Under the tail of a small racing quadcopter hangs its power socket. When the foam feet give in a hard, level landing, something ahead of the socket has to touch the ground before it does.

Heights are from the floor, in mm:
- The socket is 15.5 wide and its underside is at 5.8.
- The rear arm's underside is at 10 and its top at 14, where a deck board closes it off.
- A notch in the arm, 19 wide with 2 mm corner radii, holds the socket. The socket's back is 1.65 behind the notch's front wall; the part has to fit in that gap.
- Landing load: 52 N upward.
- Ground: dry grass and dust. It must not short the socket.
- Quantity: 2,000 a year.

The gap of 1.65 mm sets the thickness, so this is a 1.5 mm plate standing across the aircraft. Glass-cloth phenolic laminate insulates, and a router cuts the outline without a tool of its own.

The lower edge is at 4.5 mm, 1.3 mm below the socket. Between its rounded corners it is about 15.6 mm wide there, just more than the socket, and the plate widens upward to 27 mm.

The head is 15 mm wide, the flat that the notch's corner radii leave (19 − 2 × 2). It is bonded to the front wall and reaches up to the deck.

The glue shouldn't take the landing. Shoulders on both sides bear under the arm over about 3.8 mm each, so 52 / (2 × 3.8 × 1.5) = 4.6 MPa. A 1.1 mm radius relief in each inner corner removes the fillet that a round cutter would leave, and the shoulders seat fully.

The model, in build123d:

```python
"""Skid. Drawn flat: its y is the height. Its head is bonded in the rear arm's notch, and its shoulders bear under the arm."""

from build123d import *

BREAK = 0.3  # radius of the head's two top corners
FOOT_H = 10
ARM_T = 4
PLATE_T = 1.5
ARM_TOP = FOOT_H + ARM_T
SKID_Z, SKID_FOOT, SKID_W, SKID_HEAD = 4.5, 17, 27, 15  # ahead of the XT60 socket and lower than it: it meets the ground first
RELIEF_R = 1.1


def both(*points):
    """Each point and its twin on the other side."""
    return [(side * p[0], *p[1:]) for p in points for side in (1, -1)]


def whole(half):
    """A symmetric outline from its +x half."""
    return [*half, *[(-x, y, r) for x, y, r in reversed(half)]]


def outline(corners, plane=Plane.XY):
    """A sketch through corners (x, y, radius)."""
    with BuildSketch(plane) as sketch:
        Polygon(*[c[:2] for c in corners], align=None)
        for x, y, r in corners:
            if r:
                fillet(sketch.vertices().sort_by_distance((x, y, 0))[0], r)
    return sketch.sketch


half = [(SKID_FOOT / 2, SKID_Z, 2), (SKID_W / 2, FOOT_H - 1.5, 1), (SKID_W / 2, FOOT_H, 0), (SKID_HEAD / 2, FOOT_H, 0), (SKID_HEAD / 2, ARM_TOP, BREAK)]
with BuildPart() as part:
    extrude(outline(whole(half)), PLATE_T, dir=(0, 0, 1))
    with Locations(*both((SKID_HEAD / 2 + RELIEF_R, FOOT_H))):
        Hole(RELIEF_R)

result = part.part
```
